Top key of a toy figure's head, pressed straight down by a child's finger or palm.

- Datum: the head's centre; z up, y forward; mm.
- The head's skin is an oval 85.6 wide and high, 79 deep. Its opening will be cut to suit the key.
- Four ribs run fore and aft at x ±8, two ahead and two behind, each 0.9 thick at the seam and 1.3 under the key's ends. They stop the key from below at z 27.35 and from above at z 29.85. Their notches reach to y ±24.5. From the seam, y = 0, forward, two hooks at x ±20.9, 0.9 thick, also stop the key's sides from above, at z 29.9.
- A tactile switch stands on the axis, its face at z 28.55. The key must hold a soft plug, 4.2 across and 3.9 long, that ends 0.05 above it.
- Behind y = 0, screw wells 7.9 across run along y at x ±25, z 25.9.
- Travel 1.25; a click takes 3.5 N.
- Abuse: 90 N push anywhere on top.
- 100,000 a year; indoors.

A large target that slides 1.25 mm and survives 90 N suits a hollow ABS moulding, parted at the back of its flange.

- The top is a rounded oblong, 40 x 45 mm, and follows the head 2.2 mm proud, so a finger finds it. Side walls are 1.8 mm and the crown 2 mm.
- The flange is 1.2 mm thick, which leaves the travel and 0.05 mm of play between the stops. It stands out 2 mm.
- At full travel a flange 44 mm wide would strike the screw wells. From 2 mm ahead of the seam rearward it is therefore only 24 mm wide, which still covers the ribs at ±8.
- A cross of two 1.2 mm ribs ends in four prongs that grip the plug in a 3.9 mm bore.
- Pressed at one end, the rim lands on two ribs: 90 / (2 x 1.3 x 3.8) = 9 MPa.

The model, in build123d:

```python
"""Cap. Its origin is the middle of its flange's back, CAP_BACK above the head's centre; z up, y forward."""

import functools
import math
from build123d import *

DRAFT = 0.6
TAPER = math.tan(math.radians(DRAFT))
LEAD = 0.4
HEAD_D, HEAD_DEEP, HEAD_Z = 85.6, 79, 95
PUSHER_D, PUSHER_L, PUSHER_SQUEEZE, PRONG_H = 4.2, 3.9, 0.3, 1.5
FLANGE_T = 1.2
FLANGE_W = 2
KEY_WALL = 1.8
STEM_W, STEM_T = 6.4, 1.2
CAP_W, CAP_L, CAP_SIDE_R, CAP_END_R, CAP_CORNER = 40, 45, 100, 50, 12
CAP_PROUD, CAP_EDGE = 2.2, 1.4
CAP_BACK, CAP_TAIL, CAP_RELIEF = 28.6, 24, 2  # from CAP_RELIEF ahead of the seam rearward its flange is only CAP_TAIL wide, clear of the screw wells in all its play
HEAD_R = HEAD_D / 2


def pin(x, z, d, tip, root, taper=TAPER, lead=0):
    """A round boss or hole along y, d across at its tip and drafted toward its root; lead: a chamfer on its tip."""
    length = abs(root - tip)
    plane = Plane((x, tip, z), x_dir=(0, 0, -1), z_dir=(0, root - tip, 0))
    body = Solid.make_cone(d / 2, d / 2 + length * taper, length, plane) if taper else Solid.make_cylinder(d / 2, length, plane)
    return body.chamfer(lead, None, body.faces().sort_by_distance(plane.origin)[0].edges()) if lead else body


def seat(x, z, d, floor, mouth):
    """A round socket along y with a lead-in at its mouth."""
    out = math.copysign(1, mouth - floor)
    return [pin(x, z, d, floor, mouth + out), pin(x, z, d, mouth - out * LEAD, mouth + out * 0.1, 1)]


@functools.cache
def head(inset=0):
    """The head's oval, turned about its fore-and-aft axis; its centre lies at z = HEAD_Z."""
    wide, deep, turns = HEAD_R - inset, HEAD_DEEP / 2 - inset, [math.radians(15 * k) for k in range(13)]
    with BuildPart() as body:
        with BuildSketch(Plane((0, 0, HEAD_Z), x_dir=(0, 0, -1), z_dir=(1, 0, 0))):
            with BuildLine():
                meridian = Spline(*[(wide * math.sin(t), -deep * math.cos(t)) for t in turns], tangents=((1, 0), (-1, 0)), tangent_scalars=(1, 1))
                Line(meridian @ 1, meridian @ 0)
            make_face()
        revolve(axis=Axis((0, 0, HEAD_Z), (0, 1, 0)))
    return body.part


def cap_prism(grow, low, high, taper=0):
    """The cap's outline from low to high above its flange's back: four shallow arcs and round corners."""
    with BuildPart() as body:
        for z in (low, high) if taper else (low,):
            more = grow - (z - low) * taper
            with BuildSketch(Plane.XY.offset(z)) as outline:
                Rectangle(2 * CAP_W, 2 * CAP_L)
                for turn, radius, across in ((0, CAP_SIDE_R, CAP_W), (90, CAP_END_R, CAP_L), (180, CAP_SIDE_R, CAP_W), (270, CAP_END_R, CAP_L)):
                    with Locations(Rot(0, 0, turn) * Pos(radius - across / 2, 0)):
                        Circle(radius + more, mode=Mode.INTERSECT)
                fillet(outline.vertices(), CAP_CORNER + more)
        if taper:
            loft(ruled=True)
        else:
            extrude(amount=high - low)
    return body.part


def stem(foot, high):
    """A cross of two ribs, whose four prongs grip a pusher with its free end at the height foot."""
    floor = foot + PUSHER_L
    with BuildPart() as cross:
        for z in (floor - PRONG_H, high):
            grow = 2 * (z - floor + PRONG_H) * TAPER
            with BuildSketch(Plane.XY.offset(z)):
                Rectangle(STEM_W + grow, STEM_T + grow)
                Rectangle(STEM_T + grow, STEM_W + grow)
        loft(ruled=True)
        add([Rot(90, 0, 0) * cut for cut in seat(0, 0, PUSHER_D - PUSHER_SQUEEZE, floor, floor - PRONG_H)], mode=Mode.SUBTRACT)
    return cross.part


centre = Pos(0, 0, -HEAD_Z - CAP_BACK)
with BuildPart() as flange:
    add(cap_prism(FLANGE_W, 0, FLANGE_T))
    chamfer(flange.edges().group_by(Axis.Z)[-1], LEAD)
    with Locations((0, CAP_RELIEF)), GridLocations(CAP_TAIL + CAP_W, 0, 2, 1):
        Box(CAP_W, CAP_L, 3 * FLANGE_T, align=(Align.CENTER, Align.MAX, Align.CENTER), mode=Mode.SUBTRACT)
with BuildPart() as cap:
    add(cap_prism(0, 0, 20, 2 * TAPER))
    add(centre * head(-CAP_PROUD), mode=Mode.INTERSECT)
    fillet(cap.faces().filter_by(GeomType.REVOLUTION)[0].edges(), CAP_EDGE)
    add(flange.part)
    add(cap_prism(-KEY_WALL, -1, 20, 2 * TAPER) & centre * head(2 - CAP_PROUD), mode=Mode.SUBTRACT)
    add(stem(0, HEAD_R + CAP_PROUD - CAP_BACK - 1))

result = cap.part
```
